One wall inside a cylindrical hobby robot hangs on an outer leg's 26.9 mm pipe and carries the battery tray and a shelf on its inner face; a knock at a threshold puts 1190 N on it along the body, in dry rooms, and one is needed a year. Heights are from the body's lower end, other sizes from its axis: the pipe crosses at height 383, and the wall stands between a base (top at 18) and a ring (underside at 462), in centred grooves 18.2 wide and 117 long with 3.5 corner radii, 9 and 7 deep. Its outer face lies at 175; it slides down past a hoop of 193 inner radius at height 118 to 130, which is filled out to that face up to 75 before and behind the axis and glued to it, takes two 4 mm screws through the ring, 35 before and behind the axis in the middle of its thickness, holds a 12 mm shelf (height 36 to 306, its rear face 29 behind the axis) and tray screws at heights 195 and 290, 55 and 88 behind, and leaves a strap free from 102 behind.

I rout it from 18 mm plywood, which fits the grooves. On the pipe 1190 N gives 1190 / (26.9 × 18) = 2.5 MPa, so the hole needs no liner; at 28 mm it passes the pipe with 1.1 mm of play.

The tenons are 110 mm long, the straight part of each groove, so their corners stay square. Dog-bones at their shoulders let the plate seat fully.

The hoop decides the outline. Up to height 130 the rear edge stops 80 mm behind the axis, where the outer corner is at √(175² + 80²) = 192.4 mm and just passes the 193 mm radius. Higher up the edge goes out to 100 mm, which leaves 11 mm of wood beyond the rear tray screws' pilots and ends 2 mm before the strap.

The shelf's groove is 9 mm deep, half the plate. The tray's pilots stop at 15 mm, short of the outer face. Two pilots in the top end are drilled in a jig, for screws down through the ring.

The model, in CadQuery:

```python
"""Far side plate."""

import math
import cadquery as cq

BODY_L = 480
PLATE_T = 18
RIB_T = 12
PLAY = 0.2  # in glued wood joints
CORNER_R = 3.5  # left by the router in mortises
RELIEF_R = 3.1  # dog-bones in the outline's inner corners
RING_X = 118
TOP_X = BODY_L - PLATE_T
TOP_MORTISE = 7
SIDE_FRONT, SIDE_BACK, SIDE_WAIST = -66, 100, 80
SIDE_TENON = 110
SIDE_GROOVE = 9
SIDE_SCREWS = (-35, 35)
SIDE_SEAM_X, SIDE_SEAM_W, SIDE_SEAM_DEPTH = 142, 2, 0.5
SIDE_SPARE_HOLE = (157, 64)
SHOULDER_X = 383
SHOULDER_HOLE = 28
PILOT_3 = 2.1
PILOT_4 = 2.8
CLEAR = {3: 3.4, 4: 4.5, 5: 5.5, 6: 6.6, 8: 9, 10: 11}
BATTERY_X, BATTERY_Z = 170, 41
TRAY_SCREWS = [(x, y) for x in (25, 120) for y in (14, 47)]
SHELF_X = 36
SHELF_L = 270
SHELF_TOP = 29
SHELF_GROOVE = 9
SIDE_END = TOP_X + TOP_MORTISE
SIDE_PILOT_DEPTH, PANEL_PILOT_DEPTH = 27, 15
TRAY_PILOTS = [(BATTERY_X + x, BATTERY_Z + y) for x, y in TRAY_SCREWS]


def side_plate():
    """Outline, pipe hole and end pilots; x is the height, y runs from the axis toward the back, z from the outer face inward."""
    inset, half, waist = RELIEF_R / math.sqrt(2) - 0.05, SIDE_TENON / 2, RING_X + RIB_T
    outline = [(PLATE_T, SIDE_FRONT), (TOP_X, SIDE_FRONT), (TOP_X, SIDE_BACK), (waist, SIDE_BACK), (waist, SIDE_WAIST), (PLATE_T, SIDE_WAIST)]
    tenons = cq.Workplane("XY", origin=(PLATE_T - SIDE_GROOVE, 0, 0)).box(
        SIDE_END - PLATE_T + SIDE_GROOVE, SIDE_TENON, PLATE_T, centered=(False, True, False)
    )
    corners = [(x, side * (half + inset)) for x in (PLATE_T - inset, TOP_X + inset) for side in (-1, 1)]
    return (
        cq.Workplane("XY")
        .polyline(outline)
        .close()
        .extrude(PLATE_T)
        .union(tenons)
        .pushPoints([*corners, (waist - inset, SIDE_WAIST + inset)])
        .circle(RELIEF_R)
        .cutBlind(PLATE_T)
        .pushPoints([(SHOULDER_X, 0)])  # passes the outer leg's 3/4 inch pipe
        .circle(SHOULDER_HOLE / 2)
        .cutBlind(PLATE_T)
        .copyWorkplane(cq.Workplane("YZ", origin=(SIDE_END, 0, PLATE_T / 2)))
        .pushPoints([(y, 0) for y in SIDE_SCREWS])
        .hole(PILOT_4, SIDE_PILOT_DEPTH)
    )


def shelf_groove():
    return (
        cq.Workplane("XY", origin=(SHELF_X + SHELF_L / 2, SHELF_TOP - RIB_T / 2, PLATE_T))
        .rect(SHELF_L + 2 * CORNER_R, RIB_T + PLAY)
        .extrude(-SHELF_GROOVE)
        .edges("|Z")
        .fillet(CORNER_R)
    )


seam = cq.Workplane("XY", origin=(SIDE_SEAM_X, 0, PLATE_T - SIDE_SEAM_DEPTH)).box(
    SIDE_SEAM_W, 3 * SIDE_BACK, SIDE_SEAM_DEPTH, centered=(True, True, False)
)

result = (
    side_plate()
    .cut(shelf_groove())
    .cut(seam)
    .copyWorkplane(cq.Workplane("XY", origin=(0, 0, PLATE_T)))
    .pushPoints([SIDE_SPARE_HOLE])
    .hole(CLEAR[4])
    .pushPoints(TRAY_PILOTS)
    .hole(PILOT_3, PANEL_PILOT_DEPTH)
)
```
